This outer tub of a table tennis ball launcher carries the inner ball bowl and houses the electronics. Datum: post axis at the tub's underside; x right, y back.

- Bowl flange: rests at height 176, outline x ±202, y −224 to 118, corner radii 48 front, 8 back.
- Bowl bosses for 4.2 mm screws from below: (±150, −150) at height 49, (±170, 80) at 53, (±85, −100) at 29.
- Bowl underside: 15 high at (0, −34), rising 14° all round.
- Ball column: ends at height 10 over x ±42, y −13 to 97; its gear cover ends at height 30 over x 42 to 68, y −6 to 92.
- Stirring motor under the bowl: 25 across at (0, −92), down to height 8.7.
- Steel flange below, 126 by 156: M6 screws at (±50, ±65).
- Board hatch: opening 96 by 116 about (128, 0); 2.9 mm screws at x 74 and 182, y ±48.
- Feet: 4.2 mm screws at (±188, −193.5) and (±188, 87.5); two 3.8 mm pegs each, 15° either side on a 38.5 radius about (±154, −176) and (±154, 70).
- Back wall, height 27: sockets of 16 at x 92 and 8 at x 150; switch 19 by 13 at x 122.
- Load: 100 N down on the edge.
- 4,000 yearly.

A deep tub with this many seats suits injection moulding, and ABS is tough enough for knocks. The walls are 2.5 mm with 0.6° of draft, and the floor is 3 mm. One slide forms the three holes in the back wall; everything else draws up or down.

The lean sets the floor's ribs. On the front edge it gives 100 N × 146 mm = 14.6 N m at the flange's edge. Ribs 26 mm tall cross at the four M6 bosses and run out to the walls. Two of them with 60 mm of floor each see about 22 MPa, which a test must confirm.

They can't be tall everywhere. Under the column the ribs stop at 9.5 mm, half a millimetre below it. The cross rib at y = −65 is 21 mm high, to pass under the bowl's slope.

Hollow towers carry the bowl at 29, 49 and 53 mm, with their screws sunk inside from below. The M6 inserts go in from the underside.

CAD program (CadQuery, mm):

```python
"""Hopper. The outer tub: ribbed floor, towers for the bowl, bosses for the flange, the hatch and the feet."""

import math
import cadquery as cq

DRAFT = 1
FINE_DRAFT = 0.6
WALL, THIN_WALL, RIB = 2.5, 2, 1.5
PILOT_D = 2.3
BOSS_D = 5.8
BIG_PILOT_D, BIG_CLEAR_D, BIG_BOSS_D = 3.3, 4.6, 8  # for tapping screws 4.2
FLANGE_X = 50
FLANGE_Y = 65
FLANGE_INSERT_D = 7
FLANGE_INSERT_L = 12
FLANGE_HOLES = [(x * FLANGE_X, y * FLANGE_Y) for x in (-1, 1) for y in (-1, 1)]
HOPPER_W = 404
HOPPER_FRONT = -224
HOPPER_BACK = 118
FRONT_R = 48
BACK_R = 8
TUB_H = 176
TUB_FLOOR = 3
LOW_RIB, TALL_RIB = 9.5, 26  # the tall ribs cross at the flange's screws, and lead a lean on the rim into them
TUB_RIBS_X = {-120: LOW_RIB, -FLANGE_X: TALL_RIB, -20: LOW_RIB, 20: LOW_RIB, FLANGE_X: TALL_RIB}  # place and height
TUB_RIBS_Y = {-130: LOW_RIB, -FLANGE_Y: 21, -15: LOW_RIB, 15: LOW_RIB, FLANGE_Y: LOW_RIB}
FUNNEL_Y, FUNNEL_Z, FUNNEL_SLOPE = -34, 17.5, 14  # lowest point of the sloping floor
TOWERS = [(x * side, y) for x, y in ((150, -150), (170, 80), (85, -100)) for side in (-1, 1)]
TOWER_D, TOWER_BORE, BOWL_BOSS_H = 13, 8.8, 13
FOOT_R = 38.5
FOOT_TURN = 27
FOOT_CENTRES = {(side * (HOPPER_W / 2 - FRONT_R), y): turn for side in (-1, 1) for y, turn in
                ((HOPPER_FRONT + FRONT_R, 270 + side * (90 - FOOT_TURN)), (HOPPER_BACK - FRONT_R, 90 - side * (90 - FOOT_TURN)))}
FOOT_PEG_TURN = 15
PANEL_Z, SOCKET_X, SWITCH_X, JACK_X = 27, 92, 122, 150  # on the back wall
BOARD_AT = (128, -5)
BOARD_Z = 12
HATCH_X, HATCH_L, HATCH_W, HATCH_LAP = BOARD_AT[0], 96, 116, 12  # the opening under the board
HATCH_SCREWS = [(HATCH_X + x * (HATCH_L + HATCH_LAP) / 2, y * 48) for x in (-1, 1) for y in (-1, 1)]


def slope(angle):
    return math.tan(math.radians(angle))


def polar(r, angle, centre=(0, 0)):
    return centre[0] + r * math.cos(math.radians(angle)), centre[1] + r * math.sin(math.radians(angle))


def rib_section(height, t=RIB, angle=DRAFT):
    """The cross-section of a rib, t thick at the top and wider at the floor."""
    foot = t / 2 + (height - 2) * slope(angle)
    return [(-foot, 2), (foot, 2), (t / 2, height), (-t / 2, height)]


def rod(d, start, end, angle=0):
    """A round post or core pin, d across at height start. It narrows by the draft angle, or widens if that is negative."""
    h, base, way = abs(end - start), cq.Vector(0, 0, start), cq.Vector(0, 0, end - start)
    if angle:
        return cq.Solid.makeCone(d / 2, d / 2 - h * slope(angle), h, base, way)
    return cq.Solid.makeCylinder(d / 2, h, base, way)


def boss(d, tip, root):
    return rod(d, tip, root, -FINE_DRAFT)


def core_pin(d, mouth, floor):
    return rod(d, mouth, floor, FINE_DRAFT)


def placed(solid, points):
    """A copy of the solid at each point."""
    return cq.Workplane().pushPoints(points).eachpoint(lambda loc: solid.moved(loc))


def hopper_plan(by=0):
    """The hopper from above, set in by so much."""
    return (
        cq.Sketch()
        .push([(0, (HOPPER_FRONT + HOPPER_BACK) / 2)])
        .rect(HOPPER_W - 2 * by, HOPPER_BACK - HOPPER_FRONT - 2 * by)
        .reset()
        .vertices("<Y")
        .fillet(FRONT_R - by)
        .reset()
        .vertices(">Y")
        .fillet(BACK_R - by)
        .reset()
    )


def funnel_height(at):
    """Top of the sloping floor over a point."""
    return FUNNEL_Z + math.dist(at, (0, FUNNEL_Y)) * slope(FUNNEL_SLOPE)


def tower_height(at):
    return round(funnel_height(at) - WALL - BOWL_BOSS_H)


def foot_spots(turn=0):
    return [polar(FOOT_R, angle + turn, centre) for centre, angle in FOOT_CENTRES.items()]


def panel_cutouts():
    """For the GX16 socket, the 19 x 13 rocker switch and the DC socket."""
    wall_y = HOPPER_BACK - (TUB_H - PANEL_Z) * slope(FINE_DRAFT)
    return (
        cq.Workplane("XZ", origin=(0, wall_y - 5, PANEL_Z))
        .moveTo(SOCKET_X, 0).circle(16.2 / 2)
        .moveTo(SWITCH_X, 0).rect(19.1, 12.8)
        .moveTo(JACK_X, 0).circle(8.2 / 2)
        .extrude(-35)
    )


def tub_body(wall=0):
    """The body of the drafted tub with a rounded floor edge; with a wall, the room in it."""
    return (
        cq.Workplane(origin=(0, 0, TUB_H))
        .placeSketch(hopper_plan(wall))
        .extrude(wall - TUB_H, taper=FINE_DRAFT)
        .faces("<Z")
        .edges()
        .fillet(4 - wall)
    )


ribs = cq.Workplane()
for x, height in TUB_RIBS_X.items():
    ribs = ribs.union(
        cq.Workplane("XZ", origin=(x, HOPPER_BACK, 0))
        .polyline(rib_section(height)).close()
        .extrude(HOPPER_BACK - HOPPER_FRONT)
    )
for y, height in TUB_RIBS_Y.items():
    ribs = ribs.union(
        cq.Workplane("YZ", origin=(-HOPPER_W / 2, y, 0))
        .polyline(rib_section(height)).close()
        .extrude(HOPPER_W)
    )
for x, y in FLANGE_HOLES:
    ribs = ribs.union(
        cq.Workplane("YZ", origin=(x, y, 0))
        .polyline(rib_section(TALL_RIB, THIN_WALL, FINE_DRAFT)).close()
        .extrude(math.copysign(HOPPER_W / 2, x) - x)
    )

room = tub_body(WALL).intersect(
    cq.Workplane(origin=(0, 0, TUB_FLOOR))
    .box(2 * HOPPER_W, 2 * HOPPER_W, TUB_H - TUB_FLOOR, centered=(True, True, False))
)
hatch_opening = (
    cq.Workplane(origin=(HATCH_X, 0, 0))
    .placeSketch(cq.Sketch().rect(HATCH_L, HATCH_W).vertices().fillet(4).reset())
    .extrude(BOARD_Z, taper=-DRAFT)
)
part = tub_body().cut(room).union(ribs.intersect(tub_body(WALL / 2))).cut(hatch_opening)

for at in TOWERS:
    top = tower_height(at)
    part = (
        part.union(placed(boss(TOWER_D, top, 1), [at]))
        .cut(placed(boss(TOWER_BORE, top - WALL, 0), [at]))
        .cut(placed(rod(BIG_CLEAR_D, 0, TUB_H), [at]))
    )
for spots, d, pilot in ((foot_spots(), BIG_BOSS_D, BIG_PILOT_D), (HATCH_SCREWS, BOSS_D, PILOT_D)):
    part = part.union(placed(boss(d, 11, 1), spots)).cut(placed(core_pin(pilot, 0, 11), spots))
part = (
    part.union(placed(boss(FLANGE_INSERT_D + 6, TALL_RIB, 1), FLANGE_HOLES))
    .cut(placed(rod(FLANGE_INSERT_D, 0, TALL_RIB), FLANGE_HOLES))
    .cut(placed(boss(FLANGE_INSERT_D + 0.4, FLANGE_INSERT_L + 1, TALL_RIB), FLANGE_HOLES))
    .cut(placed(rod(4, 0, TUB_FLOOR), foot_spots(-FOOT_PEG_TURN) + foot_spots(FOOT_PEG_TURN)))
    .cut(panel_cutouts())
)

result = part
```
